Twenty MOSFETs on a horizontal circuit board switch a home battery's current. The part cools them from above, without a fan.

Positions are from the middle of the MOSFET field, on the board's top face; y runs along the field, z up.

- Heat: 20 × 0.55 W = 11 W at full current.
- The field is 25.7 × 108.9 mm and 2.3 mm high. An insulating pad, 30 × 112 × 2 mm, lies on it.
- The board has 3.4 mm holes at y = ±62, x = 0, under insulating spacers 4 mm high that set the part's height.
- Live copper bars, 25 mm wide and 3 mm high, run along y at x = -30 and x = 38. The board's shunts, live too, also lie under the part. It must touch neither bars nor shunts.
- Room: other parts begin at y = 71 and, overhead, at z = 41. The breaker is drawn out past x = -60.
- The battery also works lying down, with y vertical.
- Dry rooms, 0 to 40 °C. Yearly need: 1,000.

With no fan, 11 W has to leave through surface. Ten fins, 16 mm high and 136 mm long, add 10 × 2 × 16 × 136 = 43,500 mm² to a flat top of 90 × 136 = 12,200 mm², about 4.6 times the area in all. The section is constant, so it is extruded in 6063-T6, sawn to length and anodised black.

The fins run along y. Their 7.8 mm gaps are open at the top when the battery stands, and become upright channels when it lies down.

A foot 30 mm wide covers the pad and fits between the live bars. It is 3 mm high and lifts the 90 mm base 4 mm clear of them; without it the gap would be 1 mm. Over the shunts, the base lies 4 + 3 = 7 mm above the board. On the 4 mm spacers the foot squeezes the pad by 0.3 mm, which keeps it in contact with the MOSFETs.

An even number of fins leaves a gap over the centre line. Both M3 threads lie there, with the full 6 mm of foot and base to hold in.

The model, in CadQuery:

```python
"""Heat sink. An extrusion. Its foot lies on the pad and lifts the base clear of bars and shunts.

z = 0 is the foot's underside, 4 mm above the board's top face.
"""

import cadquery as cq

SINK_W, SINK_L, SINK_BASE, SINK_FOOT, SINK_SCREW_PITCH = 90, 136, 3, (30, 3), 124
FIN_T, FIN_H, FINS = 2, 16, 10

standing = (True, True, False)
base = cq.Workplane("XY", origin=(0, 0, SINK_FOOT[1])).box(SINK_W, SINK_L, SINK_BASE, centered=standing)
fins = (
    cq.Workplane("XY", origin=(0, 0, SINK_FOOT[1]))
    .rarray((SINK_W - FIN_T) / (FINS - 1), 1, FINS, 1)
    .box(FIN_T, SINK_L, SINK_BASE + FIN_H, centered=standing)
)
sink = (
    cq.Workplane("XY")
    .box(SINK_FOOT[0], SINK_L, SINK_FOOT[1], centered=standing)
    .union(base)
    .union(fins)
    .edges("|Y")
    .fillet(0.6)
    .faces("<Z")
    .workplane(origin=(0, 0, 0))
    .rarray(1, SINK_SCREW_PITCH, 1, 2)
    .hole(3)  # tapped M3
)

result = sink
```
